- Keeps an encoder's body from turning while the body follows its shaft. Datum: the shaft's axis.
- Fixed side: two M3 screws at 26.5 mm left and right, on lugs that reach in to 22.9 mm from the axis.
- Encoder side: two M2.5 screws at 18 mm above and below. The encoder's face is cut back by 1 mm within 15 mm above and below the axis; the plate may touch it only outside that band.
- A 12 mm hub turns in the middle.
- Motion: 0.1 mm endwise from heat, and 0.05 mm sideways in any direction at every turn.
- Sideways, it may load the encoder's small bearings with no more than 10 N.
- Any twist about the axis is a position error.
- Room: 65 mm across. 20,000 a year.

The plate must be stiff about the axis and soft in every other direction. A flat sheet with slits does both, with no joints that could have play.

It is stamped from hard 301 strip, 0.3 mm thick, which bends easily endwise. Slits 1.2 mm wide leave a leaf 0.8 mm wide along each edge. The screw eyes and tabs stand on the middles of these leaves. The side pair gives left and right, and the top and bottom pair gives up and down. I estimate under 90 N/mm in the stiffer direction, so 0.05 mm costs less than 5 N. A twist pulls the leaves along their length, where they are stiff.

The middle is 43 x 27 mm. It clears the fixed lugs by 1.4 mm and lies within the encoder's cut-back band, so the leaves touch nothing. A 14 mm hole clears the hub. Inner corners at eyes and tabs have 0.5 mm radii, because the leaves flex at every turn.

The model, in CadQuery:

```python
"""Spring plate. Stiff about the axis, soft along and across it. The eyes go to the fixed lugs and the tabs to the encoder, each on the middle of a slender leaf: one pair gives in X, the other in Y, with under 90 N/mm."""

import cadquery as cq

ROOT_R = 0.5
CLEAR = {2.5: 2.9, 3: 3.4, 4: 4.5, 5: 5.5}
PLATE_SCREW_R = 26.5
PLATE_T = 0.3
PLATE_W = 43
PLATE_L = 27
PLATE_HOLE_D = 14
PLATE_EYE_D, PLATE_TAB_R, PLATE_TAB_D, STEM_W = 7, 18, 6, 3
LEAF_W, SLIT_W, SIDE_SLIT_L, CROSS_SLIT_L = 0.8, 1.2, 24.5, 35

eyes = [(PLATE_SCREW_R, 0), (-PLATE_SCREW_R, 0)]
tabs = [(0, PLATE_TAB_R), (0, -PLATE_TAB_R)]
side_slit_x = (PLATE_W - SLIT_W) / 2 - LEAF_W
cross_slit_y = (PLATE_L - SLIT_W) / 2 - LEAF_W

plate = (
    cq.Workplane("XY")
    .rect(PLATE_W, PLATE_L).extrude(PLATE_T)
    .union(cq.Workplane("XY").rect(2 * PLATE_SCREW_R, STEM_W).extrude(PLATE_T))
    .union(cq.Workplane("XY").rect(STEM_W, 2 * PLATE_TAB_R).extrude(PLATE_T))
    .union(cq.Workplane("XY").pushPoints(eyes).circle(PLATE_EYE_D / 2).extrude(PLATE_T))
    .union(cq.Workplane("XY").pushPoints(tabs).circle(PLATE_TAB_D / 2).extrude(PLATE_T))
)

# all corners and roots, but not the seams of the round ends
plate = (
    plate.edges("|Z")
    .filter(lambda e: abs(e.Center().y) > 1 and abs(abs(e.Center().x) - PLATE_TAB_D / 2) > 0.1)
    .fillet(ROOT_R)
)

plate = (
    plate.faces(">Z").workplane(origin=(0, 0, PLATE_T))
    .hole(PLATE_HOLE_D)
    .pushPoints([(side_slit_x, 0), (-side_slit_x, 0)])
    .slot2D(SIDE_SLIT_L, SLIT_W, 90).cutThruAll()
    .pushPoints([(0, cross_slit_y), (0, -cross_slit_y)])
    .slot2D(CROSS_SLIT_L, SLIT_W).cutThruAll()
    .pushPoints(eyes).hole(CLEAR[3])
    .pushPoints(tabs).hole(CLEAR[2.5])
)

result = plate
```
